Metal powder, blown by argon at 0.5 bar, enters a laser nozzle at four places. Each needs a short, stiff connection between the hose and the brass nozzle body.

Datum: the floor of the hole in the body. The hole is Ø6.1 and 7 mm deep, and a Ø3 powder passage goes on from its floor. It leans 28° outward from the nozzle's axis. The hose has a 6 mm bore, pushes on by 20 mm, and must end at least 10 mm from the warm body. The joint to the body must be gas-tight and stand the heat near a melt pool. The powder is abrasive. Four to a nozzle makes 8,000 a year.

With a clip for the hose, a straight piece of drawn tube does the job, so it is only sawn to length and deburred inside and out at both ends. A burr would jam in the hole, cut the hose or catch powder. Stainless 304 resists heat and rust, is harder than brass against the powder, and can be silver-brazed into the body, which makes the joint gas-tight.

The outside is 6 mm. That leaves 0.05 mm all round in the hole for the solder to creep into, and it matches the bore of the hose. But size for size, a smooth tube doesn't grip: alone, it would neither hold the hose nor seal it at 0.5 bar. So each hose gets a stepless ear clip of stainless steel, sized to the hose's outside and pinched shut midway along the 20 mm that cover the tube. It presses the hose onto the tube all round; the argon pushes the hose off with only 1.4 N (0.05 N/mm² on 28.3 mm²). The clip goes on with the hose, after brazing, and is cut off when the hose is changed. A 1 mm wall gives a 4 mm bore.

The length is 44 mm: 7 mm in the body, 20 mm under the hose, and 17 mm free between them, against the 10 mm asked.

The bore narrows from 4 to 3 mm where the tube meets the passage, a ledge of 0.5 mm. A thicker wall would remove it, but would also narrow the whole tube. I accept the ledge; whether powder gathers there has to be tested.

CAD program (CadQuery, mm):

```python
"""Feed tube."""

import cadquery as cq

FEED_D = 6
FEED_L = 44

# plain outside: an ear clip holds the hose
result = (
    cq.Workplane("XY")
    .circle(FEED_D / 2)
    .circle((FEED_D - 2) / 2)
    .extrude(FEED_L)
)
```
